- This is the tinted window in a toy robot's face. Lamps shine out through it, and a handset's infrared signal comes in.
- Datum: the ledge it sits on, on the centre line, 0.2 above the opening's lower edge.
- Opening, half outline (sideways, up) in mm: 0, −0.2; 6, 0.7; 12.1, 2.2; 14.6, 7.2; 16, 8.8; 17.1, 17.8; 12, 16.7; 6, 14.7; 0, 13.3. The ledge is about 1.7 wide along the top and bottom, and 1.8 to 2.5 at the sides.
- The face curves across the opening; on the centre line, 10 up, it is 18.5 in front of the ledge. The window must stay behind that surface so it isn't scraped.
- Behind it an infrared receiver's lens reaches 14.6 in front of the ledge, 5.3 up. It must not be touched.
- The lamps should sparkle, not show as bare dots.
- Drops and knocks from children; no splinters.
- 100,000 a year.

Clear, tinted and safe when dropped points to polycarbonate; acrylic is as clear but breaks into shards. It is moulded.

The ledge lies far behind the face, so the visor is a deep cap: a curved pane with side walls that run back to the ledge. Pane and walls are both 1.3 mm, so the part fills and cools evenly, and the walls stand fully on the ledge, where they are glued. The sides have 0.8 degrees of draft.

The pane follows the face 1.2 mm below its surface, which keeps it out of scrapes. About 0.9 mm remains to the receiver's lens. Nineteen raised rings, 3 mm across and 0.35 high, break up the light of the lamps. They stand on the outer face, so they are simply cut into the cavity.

The part in CadQuery (millimetres):

```python
"""Visor. x runs sideways, y up and z out of the face; the brief's datum lies at (0, 190.4, 11.5)."""

import math
import cadquery as cq

DRAFT = 1.5
PIN_DRAFT = 0.8
UNDER = 1  # sculpted bodies start this far behind their parting plane
FAR = 42  # beyond the front of the face


def centred(rows):
    return [(y, -half, half, high, full) for y, half, high, full in rows]


def flipped(points):
    return [(-x, y) for x, y in reversed(points)]


def both(points):
    """A whole symmetric outline from its half at +x."""
    return points + [p for p in flipped(points) if p[0]]


FACE = centred([(179.6, 12, 14, 2), (182, 15, 21, 2), (190, 17.5, 28, 1.9), (200, 20, 30, 1.9), (212, 20.5, 30, 1.9)])
VISOR = both([(0, 190.4), (6, 191.3), (11, 192.6), (14, 198), (15.6, 199.4), (16.8, 208), (12, 207), (6, 205), (0, 203.6)])
FACE_SEAT = 11.5
VISOR_SUNK = 1.2
PANE = 1.3
RING_D, RING_W, RING_H, RING_PITCH = 3, 0.5, 0.35, 3.7  # the pattern on the pane, raised on its outer face
VISOR_RINGS = [(RING_PITCH * k, y + 0.8 * abs(k)) for k in range(-3, 4) for y in (193.4, 197.1, 200.8) if abs(k) < 3 or y > 197]


def slope(degrees):
    return math.tan(math.radians(degrees))


def eased(rows):
    """A curve through the rows that never overshoots them: a function of 0 to 1, and its length."""
    spans = list(zip(rows, rows[1:]))
    steps = [math.hypot(b[0] - a[0], max(abs(q - p) for p, q in zip(a[1:4], b[1:4]))) for a, b in spans]
    rates = [[(q - p) / h for p, q in zip(a, b)] for (a, b), h in zip(spans, steps)]
    turns = [rates[0], *([2 * p * q / (p + q) if p * q > 0 else 0 for p, q in zip(a, b)] for a, b in zip(rates, rates[1:])), rates[-1]]
    run = [sum(steps[:k]) for k in range(len(steps) + 1)]

    def row(share):
        at = share * run[-1]
        k = min(max(sum(r <= at for r in run) - 1, 0), len(steps) - 1)
        h = steps[k]
        t = (at - run[k]) / h
        return [(1 + 2 * t) * (1 - t) ** 2 * a + t * (1 - t) ** 2 * h * p + t * t * (3 - 2 * t) * b + t * t * (t - 1) * h * q
                for a, b, p, q in zip(rows[k], rows[k + 1], turns[k], turns[k + 1])]

    return row, run[-1]


def on_row(row, turn):
    """The point of a row's half section at turn, which runs from 0 to 1."""
    y, x0, x1, high, full = row
    half, high = (x1 - x0) / 2, high + UNDER
    c, s = math.cos(math.pi * turn), math.sin(math.pi * turn)
    reach = (abs(c) ** full + abs(s) ** full) ** (-1 / full)
    return cq.Vector((x0 + x1) / 2 + (half - slope(DRAFT) * high * reach * s) * reach * c, y, high * reach * s - UNDER)


def hull(rows, grow=0):
    """Half a sculpted body, lofted along y through rows (fullness 2 is an ellipse, 5 nearly square).
    grow offsets its surface."""
    row, length = eased(rows)
    count = min(max(round(length / 3), 5), 24)
    grid = []
    for i in range(count + 1):
        share = i / count
        here, before, after = row(share), row(share - 0.5 / count), row(share + 0.5 / count)
        line = []
        for t in (j / 18 for j in range(19)):
            normal = (on_row(after, t) - on_row(before, t)).cross(on_row(here, min(t + 0.02, 1)) - on_row(here, max(t - 0.02, 0)))
            line.append(on_row(here, t) + normal.normalized() * grow)
        line[0].z = line[-1].z = -UNDER
        if i in (0, count):  # flat ends, with draft
            level = sum(p.y for p in line) / len(line)
            line = [cq.Vector(p.x, level + p.z * slope(DRAFT) * (-1 if i else 1), p.z) for p in line]
        grid.append(line)
    sheet = cq.Face.makeSplineApprox(grid, tol=0.04, minDeg=3)
    first, *rims, last = sorted(sheet.Edges(), key=lambda e: e.startPoint().y + e.endPoint().y)
    chords = [cq.Edge.makeLine(e.startPoint(), e.endPoint()) for e in (first, last)]
    loops = [[first, chords[0]], [last, chords[1]], [*rims, *chords]]
    caps = [cq.Face.makeFromWires(cq.Wire.assembleEdges(loop)) for loop in loops]
    solid = cq.Solid.makeSolid(cq.Shell.makeShell([sheet, *caps])).fix()
    return cq.Workplane(obj=solid)


def outline(points, z=0, grow=0):
    """A closed wire through the points, grown outward."""
    flat = [cq.Vector(x, y, 0) for x, y in points]
    moved = []
    for before, here, after in zip(flat[-1:] + flat[:-1], flat, flat[1:] + flat[:1]):
        a, b = ((q - p).normalized().cross(cq.Vector(0, 0, 1)) for p, q in ((before, here), (here, after)))
        moved.append(here + (a + b) * (grow / (1 + a.dot(b))) + cq.Vector(0, 0, z))
    return cq.Wire.makePolygon(moved, close=True)


def prism(points, z0=-0.5, z1=FAR, grow=0, draft=DRAFT):
    """An outline drawn from z0 to z1, narrowing upward by draft; it has its true size at z0."""
    wires = [outline(points, z, grow - (z - z0) * slope(draft)) for z in (z0, z1)]
    return cq.Workplane(obj=cq.Solid.makeLoft(wires, True))


def ring_pattern(rows, grow, seat, spots):
    """Small raised rings on a window's face."""
    tube = (
        cq.Workplane("XY", origin=(0, 0, seat + 1))
        .circle(RING_D / 2)
        .circle(RING_D / 2 - RING_W)
        .extrude(FAR - seat - 1)
        .rotate((0, 0, 0), (0, 0, 1), 37)
        .val()
    )
    rings = cq.Workplane("XY").pushPoints(spots).eachpoint(lambda spot: tube.moved(spot)).combine()
    return rings.intersect(hull(rows, grow + RING_H))


visor_skin = (
    hull(FACE, -VISOR_SUNK)
    .intersect(prism(VISOR, FACE_SEAT, draft=PIN_DRAFT))
    .union(ring_pattern(FACE, -VISOR_SUNK, FACE_SEAT, VISOR_RINGS))
)

visor_room = hull(FACE, -VISOR_SUNK - PANE).intersect(prism(VISOR, FACE_SEAT - 1, grow=-PANE, draft=PIN_DRAFT))

result = visor_skin.cut(visor_room)
```
